This shaft turns the steering horn. Heights z are in mm from the servo's base.

- Drive: 12-tooth pinion, module 0.3, shift +0.8, 9.67 mm away, teeth from z 15.1 to 19.9. Reduce by 4.25. Above z 19.9 its wheel comes within 4.7 mm of your axis.
- Bearings, 6 mm bore: z 12.0 to 15.5, inner ring Ø8; and z 22.1 to 24.6, inner ring Ø7.2, which lifts off with the cover.
- O-ring, 0.6 cord in a Ø7 groove, at z 24.95; cover ends at z 25.65.
- Horn: standard 25-tooth spline, Ø5.92, sockets to 4 mm deep, M3 screw.
- Sensor: a tongue 1.4 wide, 1.0 high, with crush ribs 1.7 across, enters from below at z 12.4.
- End stop: a Ø2 × 5 pin, pressed in at radius 5.9, its top at z 21.3. It swings at most 95° each way from neutral, where it stands 156° round from the pinion, and so stays clear of the pinion's wheel.

Stall torque 2.26 N·m, link pull 113 N at z 30.7. 1,500 a year.

Five jobs on one axis suit one piece: wheel, journals and spline are turned from 16MnCr5 together, so no joint has to carry 2.26 N·m. Then it is milled, broached, hobbed, hardened, ground and nickel-plated.

The wheel has 12 × 4.25 = 51 teeth. The tooth load is 2.26 / 7.65 mm = 295 N, so the face takes 3.6 mm, from z 15.8 to 19.4, within the pinion's teeth.

A Ø7 collar stands between the bearings' inner rings and leaves 0.1 mm of end float. The lower journal is Ø6.00, a push fit. The upper one is Ø5.99, so the cover slides off with its bearing, and the seal runs on it too.

The spline reaches z 29.7, 4.05 mm above the cover. Round the M3 thread its root section bears 83 MPa in torsion.

The stop pin's hole lies behind a tooth, where the rim is thickest, and has a step at z 16.3 on which the pin stands. A slot of 1.6 × 1.2 mm across the foot takes the tongue.

The model, in CadQuery:

```python
"""Output gear. Drawn at its heights in the servo, with the stop pin's hole on +X."""

import cadquery as cq
from math import acos, cos, degrees, pi, radians, sin, tan

LEAD_IN, EDGE = 0.3, 0.15
PRESSURE_ANGLE = 20
BACKLASH = 0.008
MODULE, TEETH, WHEEL_LOW, WHEEL_HIGH = 0.3, 51, 15.8, 19.4
PILOT_D = 1.55
COLLAR_D, Z_COLLAR, Z_SPLINE, Z_TIP = 7.0, 22.0, 25.5, 29.7
COLLAR_FILLET, WHEEL_EDGE = 0.3, 0.3
FOOT_D, JOURNAL_D = 6.0, 5.99  # 6 js5 below, a push fit; 6 g6 above, so that the cover slides off with its bearing
SPLINE_TEETH, SPLINE_D, SPLINE_ROOT = 25, 5.92, 5.36  # standard 25T servo spline, with 90 degree grooves
SPLINE_RUN_OUT, GROOVE_REACH, TIP_D, TIP_TAPER = 0.3, 0.35, 5.0, 0.8
HORN_THREAD, HORN_DRILL, THREAD_MOUTH = 5.5, 7.0, 3.7
STOP_D = 2.0
STOP_L = 5.0
STOP_RADIUS = 5.9
STOP_PROUD = 1.9
Z_FOOT, DRIVE_SLOT_W, DRIVE_SLOT_H = 12.4, 1.6, 1.2
LOWER_WIDTH, LOWER_LOW = 3.5, 12.0  # open 686 (the shielded one is 5 wide): static rating 440 N, for 325 N at most

PITCH_RADIUS = MODULE * TEETH / 2
TIP_RADIUS = MODULE * (TEETH / 2 + 1)
ROOT_RADIUS = MODULE * (TEETH / 2 - 1.25)
Z_SHAFT_SHOULDER = LOWER_LOW + LOWER_WIDTH
Z_STOP_FOOT = WHEEL_HIGH + STOP_PROUD - STOP_L


def polar(radius, angle):
    return radius * cos(radians(angle)), radius * sin(radians(angle))


def level(z):
    return cq.Workplane("XY", origin=(0, 0, z))


def involute(angle):
    return tan(angle) - angle


def half_tooth(radius):
    """Half the angle that a tooth spans at that radius, in degrees."""
    alpha = radians(PRESSURE_ANGLE)
    thickness = MODULE * pi / 2 - BACKLASH
    return degrees(thickness / (2 * PITCH_RADIUS) + involute(alpha)
                   - involute(acos(min(1, PITCH_RADIUS * cos(alpha) / radius))))


def teeth_outline(z):
    """Involute teeth with rounded roots; the first tooth points along +X."""
    step = 360 / TEETH
    root_end = max(PITCH_RADIUS * cos(radians(PRESSURE_ANGLE)), ROOT_RADIUS + 0.25 * MODULE)
    middle = (root_end + TIP_RADIUS) / 2
    at_root, at_middle, at_tip = half_tooth(root_end), half_tooth(middle), half_tooth(TIP_RADIUS)
    outline = level(z).moveTo(*polar(root_end, -at_root))
    for k in range(TEETH):
        a = k * step
        outline = (
            outline
            .threePointArc(polar(middle, a - at_middle), polar(TIP_RADIUS, a - at_tip))
            .threePointArc(polar(TIP_RADIUS, a), polar(TIP_RADIUS, a + at_tip))
            .threePointArc(polar(middle, a + at_middle), polar(root_end, a + at_root))
            .threePointArc(polar(ROOT_RADIUS, a + step / 2), polar(root_end, a + step - at_root))
        )
    return outline.close()


def groove_section(root, z):
    """One groove of the spline, on +X, open to beyond the journal."""
    corners = [(root + GROOVE_REACH, GROOVE_REACH), (root, 0), (root + GROOVE_REACH, -GROOVE_REACH)]
    return cq.Wire.makePolygon([cq.Vector(x, y, z) for x, y in corners], close=True)


foot, journal, collar, spline = FOOT_D / 2, JOURNAL_D / 2, COLLAR_D / 2, SPLINE_D / 2

groove = cq.Solid.makeLoft(
    [
        groove_section(journal, Z_SPLINE),
        groove_section(SPLINE_ROOT / 2, Z_SPLINE + SPLINE_RUN_OUT),
        groove_section(SPLINE_ROOT / 2, Z_TIP + 1),
    ],
    True,
)
grooves = cq.Compound.makeCompound([
    groove.rotate(cq.Vector(0, 0, 0), cq.Vector(0, 0, 1), (k + 0.5) * 360 / SPLINE_TEETH)
    for k in range(SPLINE_TEETH)
])

wheel_edge = (
    cq.Workplane("XZ")
    .moveTo(TIP_RADIUS, WHEEL_HIGH)
    .polygon(4, 2 * WHEEL_EDGE)
    .revolve(360, (0, 0, 0), (0, 1, 0))
)
wheel = teeth_outline(WHEEL_LOW).extrude(WHEEL_HIGH - WHEEL_LOW).cut(wheel_edge)

shaft = (
    cq.Workplane("XZ")
    .moveTo(0, Z_FOOT)
    .lineTo(foot - LEAD_IN, Z_FOOT)
    .lineTo(foot, Z_FOOT + LEAD_IN)
    .lineTo(foot, Z_SHAFT_SHOULDER)
    .lineTo(collar, Z_SHAFT_SHOULDER)
    .lineTo(collar, WHEEL_LOW)
    .lineTo(collar + 1, WHEEL_LOW)
    .lineTo(collar + 1, WHEEL_HIGH)
    .lineTo(collar + COLLAR_FILLET, WHEEL_HIGH)
    .tangentArcPoint((collar, WHEEL_HIGH + COLLAR_FILLET), relative=False)
    .lineTo(collar, Z_COLLAR - EDGE)
    .lineTo(collar - EDGE, Z_COLLAR)
    .lineTo(journal, Z_COLLAR)
    .lineTo(journal, Z_SPLINE)
    .lineTo(spline, Z_SPLINE + 0.1)
    .lineTo(spline, Z_TIP - TIP_TAPER)
    .lineTo(TIP_D / 2, Z_TIP)
    .lineTo(0, Z_TIP)
    .close()
    .revolve(360, (0, 0, 0), (0, 1, 0))
)

gear = wheel.union(shaft).cut(grooves)

# The stop pin stands on the step between its reamed seat and the hole that runs on
gear = (
    gear.copyWorkplane(level(WHEEL_HIGH))
    .pushPoints([(STOP_RADIUS, 0)])
    .cboreHole(PILOT_D, STOP_D, WHEEL_HIGH - Z_STOP_FOOT, WHEEL_HIGH - WHEEL_LOW)
)

# The horn's thread with its 45 degree mouth, and the pointed core hole beyond it
thread, core = 3 / 2, 2.5 / 2
horn_hole = (
    cq.Workplane("XZ")
    .moveTo(0, Z_TIP)
    .lineTo(THREAD_MOUTH / 2, Z_TIP)
    .lineTo(thread, Z_TIP - (THREAD_MOUTH / 2 - thread))
    .lineTo(thread, Z_TIP - HORN_THREAD)
    .lineTo(core, Z_TIP - HORN_THREAD)
    .lineTo(core, Z_TIP - HORN_DRILL)
    .lineTo(0, Z_TIP - HORN_DRILL - core / tan(radians(70)))
    .close()
    .revolve(360, (0, 0, 0), (0, 1, 0))
)
drive_slot = level(Z_FOOT).box(COLLAR_D, DRIVE_SLOT_W, DRIVE_SLOT_H, centered=(True, True, False))

result = gear.cut(horn_hole).cut(drive_slot)
```
